Under a heating block, 100 mm square, a 6.35 mm cooling tube lies flush in a groove, and this part must keep it pressed in while the block cycles to 300 °C. From the block's centre, the tube's legs lie at x = ±22 mm and run rearward to the edge from a cross run at y = -18 mm. Three posts with 10 mm shoulders and M5 studs hold the part up, at (0, -34) and (±30, 17) mm. It must clear the hexagons of two heaters at (-38, 38) and (38, -38) mm and of a cut-out at (0, 30) mm, all 17 mm across flats, and let a 17 mm socket spanner, about 24 mm in outside diameter, reach the cut-out. Yearly need: 120.

The posts already clamp upward against the block, so a flat plate under their shoulders can hold the tube without screws of its own. I cut it by laser from 3 mm 6061-T6, the block's own alloy, which expands with the block and so does not shift against it. The tube is stainless steel and expands less, by about 7 millionths per kelvin: over a leg's 68 mm and 280 K it slides some 0.13 mm along block and plate alike.

The outline follows the tube and avoids the heaters. A strip 50 mm wide lies under both legs, whose centres are 44 mm apart, and runs to 1 mm short of the block's rear edge. Between y = -23 and 23 mm it widens to 72 mm to reach the two outer posts, and in front it extends to y = -42 mm for the third. In the narrow parts the heaters' hexagon corners stay about 3 mm clear.

Three 5.5 mm holes pass the M5 studs. A 26 mm hole at (0, 30) lets the cut-out seat on the block and gives the spanner its way, leaving 12 mm of plate under each leg of the tube.

CAD program (CadQuery, mm):

```python
"""Coil plate. The posts press it against the cooling coil"""

import cadquery as cq

CLEAR = {3: 3.4, 4: 4.5, 5: 5.5, 6: 6.6, 8: 9}
HEAT_W = 100
HEATERS, BLOCK_PROBES = ((-38, 38), (38, -38)), ((38, 38), (-38, -38))
CUT_OUT = (0, 30)
SERVICE_HOLES = ((26, (*HEATERS, CUT_OUT)), (18, BLOCK_PROBES))  # each takes a socket spanner
POSTS = ((0, -34), (-30, 17), (30, 17))
COIL_X = 22
COIL_PLATE_T = 3

narrow, wide, waist = COIL_X + 3, POSTS[2][0] + 6, POSTS[2][1] + 6
edge = [(narrow, POSTS[0][1] - 8), (narrow, -waist), (wide, -waist), (wide, waist), (narrow, waist), (narrow, HEAT_W / 2 - 1)]
plate = (
    cq.Workplane("XY")
    .polyline(edge + [(-x, y) for x, y in edge[::-1]])
    .close()
    .extrude(COIL_PLATE_T)
    .edges("|Z")
    .fillet(4)
    .faces(">Z")
    .workplane(origin=(0, 0, 0))
    .pushPoints(POSTS)
    .hole(CLEAR[5])
    .pushPoints([CUT_OUT])
    .hole(SERVICE_HOLES[0][0])
)

result = plate
```
